On each side of our underwater vehicle two upright posts need a tie between them, about three quarters of the way up. The posts are 25 mm round tubes in 316, vertical and parallel, with their axes 446 mm apart. Cables up to 8 mm thick will be strapped along the tie.

Crews will also grab it. Two people may lift the 81 kg vehicle by its two ties, so allow 400 N upward at mid-span. It works in the sea down to 500 m, which is 5 MPa, and we count its enclosed volume as lift, so it must not flood. We need 40 a year.

A closed tube is stiff and keeps its volume dry. I take 316, 25 x 1.5, the same size and steel as the posts, so it welds to them without a step. Treated as simply supported, 400 N at mid-span gives 400 x 446 / 4 = 44.6 N m, or 73 MPa on a section of 614 mm3. The sea adds 5 x 25 / (2 x 1.5) = 42 MPa of hoop stress.

The tube is sawn and each end notched to the post's 12.5 mm radius. A full notch would end in thin tips that burn away under the torch, so both ends are cut off square 6 mm short of the post's axis. That leaves the rail 434 long.

A 4 mm hole at mid-length lets hot gas out during welding, and a pin welded in afterwards seals it. It sits on the side of the tube, where lifting hardly stresses the wall.

The model, in FreeCAD:

```python
"""Side rail."""

import FreeCAD as App
import Part
from FreeCAD import Vector

TUBE_D, TUBE_WALL, NOTCH_LAND = 25, 1.5, 6
VENT_D = 4
POST_Y = 223

span = 2 * POST_Y
length = span - 2 * NOTCH_LAND

start = Vector(-length / 2, 0, 0)
along = Vector(1, 0, 0)
tube = Part.makeCylinder(TUBE_D / 2, length, start, along)
tube = tube.cut(Part.makeCylinder(TUBE_D / 2 - TUBE_WALL, length, start, along))

notch = Part.makeCylinder(TUBE_D / 2, 3 * TUBE_D, Vector(span / 2, 0, -1.5 * TUBE_D))
tube = tube.cut(notch)
tube = tube.cut(notch.rotated(Vector(0, 0, 0), Vector(0, 0, 1), 180))

vent = Part.makeCylinder(VENT_D / 2, TUBE_D, Vector(0, -TUBE_D, 0), Vector(0, 1, 0))
tube = tube.cut(vent)

result = tube
Part.show(result)
```
